- Outer ring of a brushless motor: carries 42 magnets and closes their field. Up to 1,776 rpm; 1,000 a year.
- Heights run from its open edge.
- Magnets: 4.4 mm wide, 1.6 thick, 11 long, from 0 to 11, with curved backs of 37.98 mm radius and long edges rounded to 0.5 mm. They are bonded in, evenly spaced, poles alternating, and give about 0.9 T. They need something to space them during bonding.
- Stator teeth end at radius 36.
- An aluminium plate enters the other end from 11 to 13, with a 76.08 mm spigot and a 78 mm rim behind it.
- The motor's limit is 90 mm across, and it is worn on the body, so every gram of rim counts. It runs in open air under a cover, from -20 to 65 °C.

The ring has to be magnetic, thin and round. Each magnet sends half its flux to either side, 2.2 mm of width at 0.9 T, so a 1 mm wall runs at 2.0 T. That is about all steel carries; thinner would leak, and thicker only adds weight. With a 76 mm bore the outside is 78 mm.

S355 tube wastes little metal, and turning inside and out keeps the wall even. The plate's 0.08 mm press grows to 0.12 mm at 65 °C. Even if the plate gave nothing, that would stretch the ring to 325 MPa, within its 355 MPa yield. It is blackened against rust.

To space the magnets I leave a lip at the open edge, 2 mm high and 74.6 mm in bore, and mill 42 notches 4.8 mm wide through it. The ribs left between them are about 0.8 mm wide and 0.7 mm high, and stay well behind the magnets' faces. Beyond the lip the bore is plain, all the way to the spigot, so it needs no slotting.

CAD program (build123d, mm):

```python
"""Rotor ring."""

import math
from build123d import *

EDGE = 0.2
ROTOR_D = 78
ROTOR_BORE = 76
ROTOR_RING_H = 13
POLES = 42
RIB_BORE, RIB_H, NOTCH_W, NOTCH_R = 74.6, 2, 4.8, 0.75  # a notched lip spaces the magnets


def polar(r, angle):
    return r * math.cos(math.radians(angle)), r * math.sin(math.radians(angle))


def rims(part, d, z):
    """The round edges of that diameter at that height."""
    return [e for e in part.edges().filter_by(GeomType.CIRCLE) if abs(2 * e.radius - d) < 1e-3 and abs(e.arc_center.Z - z) < 1e-3]


def step(d, z0, z1, mode=Mode.ADD):
    """One diameter of a turned piece, outside or as a bore."""
    with Locations((0, 0, (z0 + z1) / 2)):
        Cylinder(d / 2, z1 - z0, mode=mode)


def bore(d, z0, z1):
    step(d, z0, z1, Mode.SUBTRACT)


def notch_section():
    """The magnet's notch on the +x side."""
    r = ROTOR_BORE / 2 - NOTCH_R
    first, last = (polar(r, side * math.degrees(math.asin((NOTCH_W / 2 - NOTCH_R) / r))) for side in (-1, 1))
    with BuildSketch() as section:
        with BuildLine() as middle:
            RadiusArc(first, last, -r)
        SlotArc(middle.wire(), 2 * NOTCH_R)
    return section.sketch


with BuildPart() as ring:
    step(ROTOR_D, 0, ROTOR_RING_H)
    bore(RIB_BORE, 0, RIB_H)
    bore(ROTOR_BORE, RIB_H, ROTOR_RING_H)
    chamfer(rims(ring, ROTOR_D, 0) + rims(ring, ROTOR_BORE, ROTOR_RING_H), EDGE)
    with BuildSketch():
        with PolarLocations(0, POLES):
            add(notch_section())
    extrude(amount=RIB_H, mode=Mode.SUBTRACT)

result = ring.part
```
